Two single-start, right-hand worms of module 8 and 96 mm pitch diameter mesh with one 120-tooth bronze table wheel, one driving it and the other pressed against the opposite flanks, and a single design has to serve both places, 24 a year. From the middle of the thread, one end takes a 60 mm plain bush from 221 to 281 mm, an NU310 bearing from 403 to 430 and a keyed 40 mm mitre gear from 450 to 504; the other end takes either the same bush or two 7312 bearings from 220 to 282 with an M60 x 2 nut, then a 50 mm seal, and from 445 mm a coupling or a 6208 bearing, both of 40 mm bore. The table's peak of 8,000 N m puts 16.7 kN along the worm, which turns at up to 1,500 r/min, and it is screwed in past the wheel through a 130 mm bore with the first bush already fitted.

One shaft for both places means that every seat is on it, even the M60 x 2 thread that only the driving worm uses. The diameters fall from the thread toward the mitre end, so that this end passes through the bush already in place. The thread's 112 mm outside passes the 130 mm bore.

The thread is 190 mm long. Beside it the shaft is 74 mm thick, just under the 76 mm root, so the threading tool runs out freely. Thick necks matter for stiffness: at peak the wheel pushes sideways with 16.7 x tan 20° = 6.1 kN, and a 74 mm bar on supports 502 mm apart bends by about 0.05 mm.

The thread is cut 0.2 mm thin, which gives the backlash. I choose 31CrMoV9 because nitriding makes flanks and journals hard against bronze with little distortion on a shaft 986 mm long. It is turned and threaded first; flanks, crests, journals and seats are ground after nitriding. The flanks need it because their errors turn the table: 0.01 mm at the wheel's 480 mm pitch radius is 4 seconds of arc.

CAD program (CadQuery, mm):

```python
"""Table worm."""

from math import pi, radians, tan
import cadquery as cq

INDEX_MODULE = 8
WORM_Q = 12
WORM_FACE = 190
INDEX_BACKLASH = 0.2
WORM_BOX_Y = (-430, 430)
WORM_SEAT = 220
CROSS_Y = -540
BUSH_LENGTH = 60
WORM_NECK = WORM_BOX_Y[1] + 15
MITRE_HUB = (36, 90)
SHAFT_SPACER, END_WASHER, END_GAP = 20, 6, 0.5  # a shaft ends END_GAP short of the hub that its washer clamps
METRIC = {12: (1.75, 13.5, 18, 20, 10)}
KEYS = {40: (12, 8, 5, 3.3)}
BEARINGS = {6208: (40, 80, 18), "NU310": (50, 110, 27)}


def stepped(start, *steps, lead=1):
    """A shaft along z from start, in steps of (diameter, up to z), chamfered at both ends."""
    profile, z = [], start
    for d, end in steps:
        profile += [(d / 2, z), (d / 2, end)]
        z = end
    (r0, _), (r1, _) = profile[0], profile[-1]
    points = [(0, start), (r0 - lead, start), (r0, start + lead), *profile[1:-1], (r1, z - lead), (r1 - lead, z), (0, z)]
    return cq.Workplane("XZ").polyline(points).close().revolve(360, (0, 0, 0), (0, 1, 0))


def keyseat(d, span):
    width, _, depth, _ = KEYS[d]
    return (
        cq.Workplane("XY")
        .box(depth + 1, width, span[1] - span[0])
        .edges("|X")
        .fillet(width / 2 - 0.1)
        .translate(((d - depth + 1) / 2, 0, (span[0] + span[1]) / 2))
    )


def worm_thread(body, module, pitch_d, length, backlash=0.3, addendum=1.0):
    """Cuts a right-hand single-start thread about z; the groove faces +x at z = 0."""
    lead, pitch = pi * module, pitch_d / 2
    root, top = pitch - 1.25 * module, pitch + addendum * module + 1
    half = [lead / 4 + backlash / 2 + (r - pitch) * tan(radians(20)) for r in (root, top)]
    groove = (
        cq.Workplane("XZ")
        .polyline([(root, -half[0]), (top, -half[1]), (top, half[1]), (root, half[0])])
        .close()
        .sweep(cq.Wire.makeHelix(lead, lead, pitch), isFrenet=True, clean=False)
        .val()
    )
    turns = int(length / 2 / lead) + 2
    for k in range(-turns, turns):
        place = cq.Location((0, 0, (k + 1 / 8) * lead), (0, 0, 1), 45)
        body = body.cut(groove.moved(place), clean=False)
    return body


END_SCREWS = (12, 25)  # thread, length
BUSH_Y = (WORM_SEAT + 1, WORM_SEAT + 1 + BUSH_LENGTH)
WORM_ENDS = (CROSS_Y + MITRE_HUB[0] + END_GAP, WORM_NECK + BEARINGS[6208][2] + SHAFT_SPACER - END_GAP)
WORM_NUT_THREAD = (60, 2, (BUSH_Y[1] + 4, BUSH_Y[1] + 16))  # KM 12
MITRE_KEY = (MITRE_HUB[0] + 8, MITRE_HUB[0] + 48)


def end_threads(ends):
    """The threads for the washers' screws in the ends of a shaft."""
    d, length = END_SCREWS
    depth = length - END_WASHER + 3 * METRIC[d][0]
    low = cq.Workplane("XY", origin=(0, 0, ends[0])).circle(d / 2).extrude(depth)
    high = cq.Workplane("XY", origin=(0, 0, ends[1])).circle(d / 2).extrude(-depth)
    return low, high


def table_worm_blank():
    nose, (_, _, nut) = WORM_BOX_Y[0], WORM_NUT_THREAD
    return stepped(
        WORM_ENDS[0], (40.02, nose + END_GAP), (50, nose + BEARINGS["NU310"][2]), (59, -BUSH_Y[1] - 2), (60, -WORM_SEAT), (74, -WORM_FACE / 2),
        (INDEX_MODULE * (WORM_Q + 2), WORM_FACE / 2),
        (74, WORM_SEAT), (60, BUSH_Y[1]), (57, nut[0]), (60, nut[1]), (50, WORM_NECK), (40, WORM_ENDS[1]))


def make_table_worm():
    """Index and damping worm: mitre seat and shaft seat NU310 at -z, journals of 60, drive end at +z."""
    worm = table_worm_blank().cut(keyseat(40, [CROSS_Y + z for z in MITRE_KEY]))
    for thread in end_threads(WORM_ENDS):
        worm = worm.cut(thread)
    return worm_thread(worm, INDEX_MODULE, INDEX_MODULE * WORM_Q, WORM_FACE, INDEX_BACKLASH)


result = make_table_worm()
```
